Between a chair's foam pad and its tight cloth cover lies a soft layer that smooths the shape and spares the cloth from the edge of the board beneath.

- Board: 9 mm thick, 420 mm wide in front, 364 mm behind, 336.5 mm deep, with its top edge rounded to 3 mm.
- Pad: starts at the board's edge, slopes up at 31 degrees and levels off 13 mm above the board.
- Cover: 1.5 mm cloth, pulled over everything and stapled under the board. At the corners it is folded, which adds 3 mm.
- The chair's posts stand 8.5 mm behind the board's back edge.
- The board's underside must stay free for the cloth.
- Supplied flat, for one upholsterer to lay by hand; 300 a year.

Cloth and folds take 4.5 mm of the 8.5 mm in front of the posts, so this layer can be 4 mm at most. I use 3 mm cotton felt wadding, which still softens the plywood edge where the cover would otherwise rub through.

It is one flat sheet, cut from the roll. A level middle covers the top of the pad, and four flaps follow the slope and turn down over the board's edge. They end 3 mm above its underside, so no wadding is trapped where the cloth is stapled.

Flat felt cannot turn down on two sides of a corner without bunching up. A dart at each corner leaves a 5 mm gap between neighbouring flaps, and the folded cover lies over it. Wrapping uncut wadding round the corner would add a thick lump just where the cloth is already folded.

It needs no fixing of its own, because the stretched cover holds it down.

CAD program (FreeCAD, mm):

```python
"""Wadding, drawn as it lies on the seat, not flat as supplied; the origin is in the middle of the board's underside."""

import math
import FreeCAD as App
import Part
from FreeCAD import Vector

WIDTH = 432
EDGE_R = 3  # eased edges
POST_Y = 352
SEAT_FRONT_W, SEAT_REAR_W, SEAT_Y = 420, 364, 7  # the board
SEAT_GAP = 4  # between the cover and the posts: room for a pleat of three layers
BOARD_T = 9
PAD_T, PAD_BEVEL, PAD_SQUEEZE = 15, 25, 2  # chip foam of 100 kg/m3, firm enough for so thin a seat; the cover pulls it down
WADDING_T, DART_W = 3, 5  # it wraps the board's edge, and is snipped at the corners
CROWN_R = 40  # where the margin runs into the level top
CLOTH_T = 1.5
SEAT_D = POST_Y - SEAT_GAP - CLOTH_T - WADDING_T - SEAT_Y
PAD_TOP, PAD_SLOPE = BOARD_T + PAD_T - PAD_SQUEEZE, math.atan2(PAD_T, PAD_BEVEL)
FRONT, REAR = -1, 1
LEFT, RIGHT = -1, 1
X, Y, UP = Vector(1, 0, 0), Vector(0, 1, 0), Vector(0, 0, 1)


def seat_corners(grow=0):
    """The seat board's corners, with its edges moved out by the same amount all round."""
    slope = (SEAT_FRONT_W - SEAT_REAR_W) / 2 / SEAT_D
    return [(hand * ((SEAT_FRONT_W + SEAT_REAR_W) / 4 + grow * math.hypot(1, slope) - end * (SEAT_D / 2 + grow) * slope), end * (SEAT_D / 2 + grow))
            for end, hand in ((FRONT, LEFT), (FRONT, RIGHT), (REAR, RIGHT), (REAR, LEFT))]


def facing(origin, outward):
    """A placement at the origin given, turned about the vertical until its x points outward."""
    return App.Placement(origin, App.Rotation(UP, math.degrees(math.atan2(outward.y, outward.x))))


def seat_sides():
    """Each edge of the board, between its two corners, as placements whose x points outward."""
    corners = [Vector(x, y, 0) for x, y in seat_corners()]
    edges = [facing((a + b) * 0.5, (b - a).cross(UP)) for a, b in zip(corners, corners[1:] + corners[:1])]
    outward = [edge.Rotation.multVec(X) for edge in edges]
    mitres = [facing(corner, outward[k - 1] + outward[k]) for k, corner in enumerate(corners)]
    return list(zip(mitres, edges, mitres[1:] + mitres[:1]))


def crown_points(steps=2):
    """The padding's bend into the top, from the level top down, as points (outward, up)."""
    x = (BOARD_T - PAD_TOP) / math.tan(PAD_SLOPE) - CROWN_R * math.tan(PAD_SLOPE / 2)
    y = PAD_TOP - CROWN_R
    angles = [PAD_SLOPE * k / steps for k in range(steps + 1)]
    return [(x + CROWN_R * math.sin(a), y + CROWN_R * math.cos(a)) for a in angles]


def prism(points, height):
    """An upright prism on a closed outline."""
    return Part.Face(Part.makePolygon(points + points[:1])).extrude(UP * height)


crown = crown_points()
inner = crown[0][0] - WADDING_T  # where the flaps meet the level top

# the padding under a flap, from the level top to the flap's end low on the board's edge
section = [(inner, PAD_TOP), *crown, (0, BOARD_T), (0, WADDING_T), (inner, WADDING_T), (inner, PAD_TOP)]
padding = Part.Face(Part.makePolygon([Vector(x, -WIDTH, z) for x, z in section])).extrude(Y * (2 * WIDTH))
eased = [e for e in padding.Edges
         if e.BoundBox.YLength > WIDTH and inner + 1 < e.BoundBox.XMin < 1 and e.BoundBox.ZMin > WADDING_T + 1]
padding = padding.makeFillet(EDGE_R, eased)

flaps = []
for start, edge, end in seat_sides():
    # the plan of the flap, between the darts at its two corners
    plan = []
    for corner, way, reaches in ((start, 1, (PAD_BEVEL, -3 * PAD_BEVEL)), (end, -1, (-3 * PAD_BEVEL, PAD_BEVEL))):
        for reach in reaches:
            plan.append(corner.multVec(Vector(reach, way * DART_W / 2, 0)))
    between_darts = prism(plan, 2 * PAD_TOP)

    side = padding.copy()
    side.Placement = edge
    along, outward = edge.Rotation.multVec(Y), edge.Rotation.multVec(X)
    for face in side.common(between_darts).Faces:
        u0, u1, v0, v1 = face.ParameterRange
        normal = face.normalAt((u0 + u1) / 2, (v0 + v1) / 2)
        if abs(normal.dot(along)) > 1e-4 or normal.dot(outward + UP) <= 0:
            continue
        if isinstance(face.Surface, Part.Plane):
            flaps.append(face.extrude(normal * WADDING_T))
        else:
            flaps.append(face.makeOffsetShape(WADDING_T, 1e-5, fill=True))

top = prism([Vector(x, y, PAD_TOP) for x, y in seat_corners(inner)], WADDING_T)
result = top.fuse(flaps).removeSplitter()
Part.show(result)
```
